Where carrier tape enters a sealing machine's track, it dips under a free roller that holds it down. This part is the roller's fixed axle, carried at one end only.

- Datum: the front face of an aluminium lug, 10 mm thick and 16 mm wide, that supports the axle. Nothing may stand out behind the lug.
- Roller: acetal, 18 mm outside, 10 mm bore, 124 mm long. It must turn freely with about 0.5 mm of end float, and come off towards the operator.
- Tape from 8 to 72 mm wide runs under the roller, its rear edge always 28 mm from the datum. The roller must cover the widest.
- The supply reel's brake, at its tightest, gives 0.23 N m / 0.05 m = 4.6 N of tape tension, so the roller is loaded with 9.2 N at most.
- The room is clean and heated; the axle gets no oil.
- One per machine, 150 a year.

This is a cantilevered axle with a light load, turned in one piece from stainless 303, which needs no coating where the roller runs.

An M8 thread, 10 mm long with its neck, screws into the lug and ends flush with its back. A 12 mm collar, 3 mm long, seats on the lug's face and sets the roller clear of it. The roller then covers the tape from 28 to 100 mm.

The collar has 10 mm spanner flats. The journal beyond it is 9.85 mm, so a spanner wider than the collar still fits over both before the roller goes on. The same diameter gives the roller 0.15 mm of play. The journal is 124.5 mm long for the end float, and a 6 mm clip in a groove at the front keeps the roller on.

The weakest section is the 6.2 mm neck behind the collar. With the widest tape, 9.2 N x 64 mm = 589 N mm on 23.4 mm³ gives 25 MPa, which is little for this steel.

CAD program (build123d, mm):

```python
"""Entry post."""

from build123d import *

CUT = Mode.SUBTRACT
CLIP_GROOVE = 0.75
IDLER_L = 124
IDLER_PIN = 10
IDLER_FLOAT = 0.5
ENTRY_STAND = 3
GUIDE_D = 12


def span(x, y, z, mode=Mode.ADD, r=0, axis=Axis.Z):
    """A block between pairs of coordinates; its edges along axis are rounded by r."""
    low, high = zip(*map(sorted, (x, y, z)))
    block = Solid.make_box(*(b - a for a, b in zip(low, high)), Plane(low))
    add(block.fillet(r, block.edges().filter_by(axis)) if r else block, mode=mode)


def about(middle, size):
    return middle - size / 2, middle + size / 2


def turn(steps, bore=0, edge=0.4, lead=0):
    """A turned body about z from (diameter, from, to) steps; its two ends are chamfered by edge, and its bore by lead."""
    rim = [(d / 2, z) for d, a, b in steps for z in (a, b)]
    (r0, z0), (r1, z1) = rim[0], rim[-1]
    if edge:
        rim = [(r0 - edge, z0), (r0, z0 + edge), *rim[1:-1], (r1, z1 - edge), (r1 - edge, z1)]
    hole = [(bore / 2 + lead, z1), (bore / 2, z1 - lead), (bore / 2, z0 + lead), (bore / 2 + lead, z0)] if lead else [(bore / 2, z1), (bore / 2, z0)]
    revolve(Face(Wire.make_polygon([(r, 0, z) for r, z in rim + hole])), Axis.Z)


def spanner_flats(across, z):
    for side in (-1, 1):
        span(about(0, 2 * across), (side * across / 2, side * across), z, CUT)


stand = ENTRY_STAND

end = stand + IDLER_L + IDLER_FLOAT
with BuildPart() as post:
    turn([(8, -10, -2), (6.2, -2, 0), (GUIDE_D, 0, stand), (IDLER_PIN - 0.15, stand, end), (6, end, end + CLIP_GROOVE), (7.8, end + CLIP_GROOVE, end + 2.5)])
    spanner_flats(10, (0, min(stand, 8)))

result = post.part
```
